On the back of a robot's wrist a lamp shows the arm's state. This part covers the lamp, lets its light out and hides two screws of the wrist cover.

- Datum: the cover's flat top, 83 mm across, and its centre.
- The top is 2.4 mm thick, with a 50 mm hole. At 0, 90, 180 and 270° the hole has notches 10 mm wide, out to 51.6 mm across.
- The two screws lie in 6.2 mm holes, 34.5 mm either side of the centre.
- The lamp is a ring, 40 mm outside, 16 mm inside and 2.6 mm thick, fixed inside this part.
- A sponge ring, 54 to 60 mm across and 1.5 mm thick, must be squeezed to 1 mm against the top.
- Removable by hand without tools.
- Splash and dust to IP54; no load but handling. 80 a year.

Light must come through and fine hooks must spring, so the cap is printed in translucent resin, top face down.

It is a shallow cup 76 mm across and 8 mm high, with 2 mm walls. That reaches past the screw holes, whose outer edge lies at 37.6 mm. The lamp sits under the top. A round rib ends 1 mm above the cover. The hooks have 0.05 mm of play, by which the sponge lifts the cap, so it is squeezed by 0.45 mm of the 0.5 mm asked: 30 % of its thickness, which still seals.

The sponge seals only the 50 mm hole. It ends 30 mm from the centre, and the screw holes begin at 31.4 mm, so with the sponge alone, water that creeps under the cap's dry rim runs down them and past the screws into the wrist, which misses IP54. So each cap comes with two soft rubber plugs, one for each screw hole, 7 mm across and 8 mm long. They are 7 - 6.2 = 0.8 mm wider than the holes and close them all round, so no open way into the wrist is left under the cap. They are greased, or they would jam, and pressed in to 1 mm below the cover's top, clear of the cap's rim. A small hook draws them out when the screws must be reached.

Four arms, each 1.2 mm thick, pass the 50 mm hole and hook 0.5 mm under its edge. Over their free length of about 8.5 mm, snapping in strains them by 1.5 x 1.2 x 0.5 / 8.5² = 1.2 %. The sponge keeps the hooks tight.

The arms stand midway between the notches and are about 9 mm wide. An eighth of a turn brings them into the 10 mm notches, where the cap lifts off without bending anything.

The model, in FreeCAD:

```python
"""Wrist cap. It stands on z = 0; a rib presses its gasket on the cover's top, and four arms snap under that. An eighth of a turn brings them to notches, where it lifts off."""

import FreeCAD as App
import Part
from FreeCAD import Vector

CAP_H = 8
CAP_R = 38  # past the cover's screw holes, which rubber plugs seal
COVER_WALL = 2.4
GASKET_T = 1


def ring(inner, outer, low, high):
    """By its diameters, along z."""
    base = Vector(0, 0, low)
    return Part.makeCylinder(outer / 2, high - low, base).cut(Part.makeCylinder(inner / 2, high - low, base))


CAP_BORE, CAP_BARB, CAP_RIB = 50, 0.5, (54, 60)

cap = Part.makeCylinder(CAP_R, CAP_H)
cap = cap.makeFillet(3.5, [e for e in cap.Edges if e.CenterOfMass.z > CAP_H - 0.01])
cap = cap.cut(Part.makeCylinder(CAP_R - 2, CAP_H - 2))
rib = ring(*CAP_RIB, GASKET_T, CAP_H - 1)

r, barb, under = CAP_BORE / 2 - 0.2, CAP_BORE / 2 + CAP_BARB, -COVER_WALL - 0.05
points = [(r - 1.2, under - 2.5), (r - 0.3, under - 2.5), (barb, under - 0.5), (barb, under), (r, under), (r, CAP_H - 1), (r - 1.2, CAP_H - 1)]
profile = Part.Face(Part.makePolygon([Vector(x, 0, z) for x, z in points + points[:1]]))
arm = profile.revolve(Vector(0, 0, 0), Vector(0, 0, 1), 20)
arms = [arm.rotated(Vector(0, 0, 0), Vector(0, 0, 1), 90 * k + 35) for k in range(4)]

result = cap.fuse([rib] + arms).removeSplitter()
Part.show(result)
```
